A vented plate covers the end of a hot motor on a robot's elbow. The part asked for closes the sides between that plate and the elbow casting, and steadies the plate.

Datum: the motor's axis, x rearward, z up; depth from the plate's back.
- Plate edge: 236 mm square, corners cut off by 35 mm, bends of 14 mm radius.
- Motor plugs reach x = 110.
- A casting wall stands in front, at x = −123 where it is nearest.
- At the top and in front, the elbow casting begins at depth 187. Two cables, 12 and 7 mm thick, enter behind this part and need a 35 mm gap.
- Under the casting, at z = −116.5, is a flat 57 mm wide from depth 249 to 271. It has an M6 thread at x = 0, depth 260.
- The plate, held at one side only, may be pushed with 50 N.
- Make 400 a year without press tools.

Thin sheet bent to the plate's outline is enough, because the plate carries the screws. I take 1.52 mm DC01, cut by laser, bent, welded to the plate and coated with it. Inside, it clears the plugs by 6 mm, and outside it stays 5 mm off the casting wall.

The band is 147 mm deep, which leaves at least 40 mm behind it for the two cables and for air. Its ends stay about 22 mm apart at the upper front corner.

The plate hangs from one side, so its free part needs a second hold. A tongue 50 mm wide runs from the band's lower side, across the cable gap, to the flat under the casting. The lower side lies at z = −118 and the sheet is 1.5 mm thick, so the tongue meets that flat without a joggle. Its hole is 8 mm for an M6 screw, to take up what the weld pulls out of place.

CAD program (CadQuery, mm):

```python
"""Elbow guard band. y runs along the motor's axis, away from the plate, whose back lies at y = -187: depth is y + 187."""

import cadquery as cq

THIN = 1.52
THICK = 3.04
CLEAR = {3: 3.4, 4: 4.5, 5: 5.5, 6: 6.6, 8: 9, 10: 11, 12: 13.5, 16: 17.5, 20: 22}

WALL_Y = 84
ELBOW_GUARD_Y, ELBOW_GUARD_DEEP = -190, 150
ELBOW_GUARD = [(-118, -83), (-83, -118), (83, -118), (118, -83), (118, 83), (83, 118), (-83, 118), (-118, 83)]
ELBOW_GUARD_RADIUS = 14
ELBOW_BAND_TAB = (-25, 25, WALL_Y - 2)
ELBOW_BAND_SCREW = (0, WALL_Y - 11)

front = ELBOW_GUARD_Y + ELBOW_GUARD_DEEP
length = ELBOW_GUARD_DEEP - THICK
section = cq.Workplane("XZ", origin=(0, front, 0))

# The bent sheet, as a closed ring
band = (
    section.polyline(ELBOW_GUARD).close().extrude(length)
    .edges("|Y").fillet(ELBOW_GUARD_RADIUS)
    .faces("|Y").shell(-THIN)
)

# The ring is open at one corner, with both ends of the sheet cut square
gap = section.polyline([(-89, 70), (-130, 70), (-130, 111)]).close().extrude(length)
band = band.cut(gap)

# The tab with its screw hole
x0, x1, y1 = ELBOW_BAND_TAB
y0 = front - 20
tab = (
    cq.Workplane("XY", origin=((x0 + x1) / 2, (y0 + y1) / 2, ELBOW_GUARD[1][1]))
    .rect(x1 - x0, y1 - y0).extrude(THIN)
    .edges("|Z").fillet(6)
    .faces(">Z").workplane(origin=(*ELBOW_BAND_SCREW, 0))
    .hole(CLEAR[6] + 1.4)
)

result = band.union(tab)
```
